- Job: inside a robot's wrist, it passes torque from a bevel wheel to a small mitre gear that turns the tool. 16 Nm peak, reversing.
- Datum: the wrist centre; distances run outward along the shaft.
- −22.5 to −17.5 mm: ball bearing, bore 10, already in its hub when the shaft arrives
- 10 to 21 mm: mitre gear, bore 9.98, body 13 mm across at its thinnest
- 23.5 to 30.5 mm: ball bearing, bore 15, with a shim of about 0.5 mm before it to set the mitre mesh
- 31 to 48 mm: bought bevel wheel, bore 15, with a 5 mm keyway, and a shim of about 0.5 mm before it to set its mesh
- 48 to 55 mm: ball bearing, bore 15
- A sealing cap begins at 57 mm.
- The last wheel and bearing go on inside the closed wrist. No fitting force may pass through the mitre teeth.
- Greased chamber; 1,200 a year.

Everything threads on from the two ends, so the shaft steps down from a single collar. The collar is 19 mm across, from 21 to 23 mm. The mitre gear stops against one side, and shim and bearing against the other.

The gear is pressed on a 10.01 mm seat. Its 0.03 mm of interference holds about 26 Nm, even counting only the thin 13 mm body, against 16. The far end is ground to 9.992 mm, so it slides into its bearing and lets the shaft find its place along the axis. The mitre gear has to pass this end first, and its 9.98 mm bore is 0.012 mm too tight for that. Pressed over cold, it could score the bearing's seat. So warm the gear to 150 °C and chill the shaft to −70 °C. That gains about 0.025 mm: the gear passes freely and needs only a light press onto its own seat.

On the 15 mm part I cut a keyseat 5 mm wide, 14 mm long and 3 mm deep for the bevel wheel. Hammering that wheel home would load the mitre teeth. An M6 thread in the end takes a bolt that draws wheel and bearing on instead.

Torsion in the 10 mm section is 16,000 / 196 = 81 MPa. The mitre teeth also bend it: 1,400 N at their mean radius of 11.4 mm, between bearings 47 mm apart, makes about 16 Nm with the side thrust, or 16,000 / 98 = 163 MPa. Together that is √(163² + 3 × 81²) = 215 MPa, and heat-treated 42CrMo4 yields at 750 MPa or more. But the load reverses, and at the ends of a press fit this steel keeps only about a third of its 500 MPa fatigue strength, some 170 MPa. At the gear's front end, the far bearing's 470 N × 30 mm makes 143 MPa. At the collar, the near bearing's 1,000 N × 6 mm makes 61 MPa, or √(61² + 3 × 81²) = 153 MPa with the torsion. So the shaft holds, but with only about 10% in hand at peak torque. The shaft is turned, then ground on its seats.

The model, in FreeCAD:

```python
"""Idler shaft."""

import math
import FreeCAD as App
import Part
from FreeCAD import Vector

LEAD_IN = 0.5
M5_FIT = 0.01
K6 = 0.012
G5 = -0.008  # a shaft that slides in its bearing
SHIM = 0.5
PITCH = {3: 0.5, 4: 0.7, 5: 0.8, 6: 1, 8: 1.25, 10: 1.5, 12: 1.5, 16: 2, 20: 1.5, 35: 1.5}  # M12, M20 and M35 are fine threads
MITRE_FRONT = 10
MITRE_BACK = 21
IDLER_SEAT, IDLER_THREAD, WRIST_KEY = 23.5, (6, 10), (5, 14, 15, 39)
IDLER_SHAFT = (-22.5, (10 + G5, MITRE_FRONT - 1), (10 + M5_FIT, MITRE_BACK), (19, IDLER_SEAT - SHIM), (15 + K6, 55))


def spun(points):
    """The solid of revolution of a half section (r, z)."""
    corners = [Vector(r, 0, z) for r, z in points]
    face = Part.Face(Part.makePolygon(corners + corners[:1]))
    return face.revolve(Vector(0, 0, 0), Vector(0, 0, 1), 360)


def half_section(piece, edge=LEAD_IN):
    """The half section (r, z) of a turned piece, anticlockwise, with its square outer corners chamfered."""
    points, z = [(0, piece[0])], piece[0]
    for d, end in piece[1:]:
        points += [(d / 2, z), (d / 2, end)]
        z = end
    points.append((0, z))
    section = []
    for before, p, after in zip(points[-1:] + points[:-1], points, points[1:] + points[:1]):
        a = Vector(before[0] - p[0], before[1] - p[1], 0)
        b = Vector(after[0] - p[0], after[1] - p[1], 0)
        size = min(edge, round(0.35 * min(a.Length, b.Length), 1))
        if p[0] > 0 and size > 0.1 and b.cross(a).z > 0:
            section += [(p[0] + size * v.x / v.Length, p[1] + size * v.y / v.Length) for v in (a, b)]
        else:
            section.append(p)
    return section


def keyseat(key):
    """The cutter of a round-ended keyseat on the +x side of a shaft."""
    width, length, shaft, middle = key
    x = shaft / 2 - width / 2 - 0.5
    r = width / 2
    low = middle - (length - width) / 2
    high = middle + (length - width) / 2
    outline = Part.Wire([
        Part.LineSegment(Vector(x, r, low), Vector(x, r, high)).toShape(),
        Part.Arc(Vector(x, r, high), Vector(x, 0, high + r), Vector(x, -r, high)).toShape(),
        Part.LineSegment(Vector(x, -r, high), Vector(x, -r, low)).toShape(),
        Part.Arc(Vector(x, -r, low), Vector(x, 0, low - r), Vector(x, r, low)).toShape(),
    ])
    return Part.Face(outline).extrude(Vector(width, 0, 0))


def tapped(d, mouth, end):
    """The cutter of a blind thread, drilled three pitches deeper, down from level mouth."""
    drill = round(d - PITCH[d] + 0.01, 1)
    bottom = end - 3 * PITCH[d]
    return spun([
        (0, mouth),
        (d / 2, mouth),
        (d / 2, end),
        (drill / 2, end),
        (drill / 2, bottom),
        (0, bottom - 0.3 * drill),  # the drill's point
    ])


def end_of(piece):
    return piece[-1][1]


def make_idler_shaft():
    shaft = spun(half_section(IDLER_SHAFT))
    shaft = shaft.cut(keyseat(WRIST_KEY))
    return shaft.cut(tapped(IDLER_THREAD[0], end_of(IDLER_SHAFT), end_of(IDLER_SHAFT) - IDLER_THREAD[1]))


result = make_idler_shaft()
Part.show(result)
```
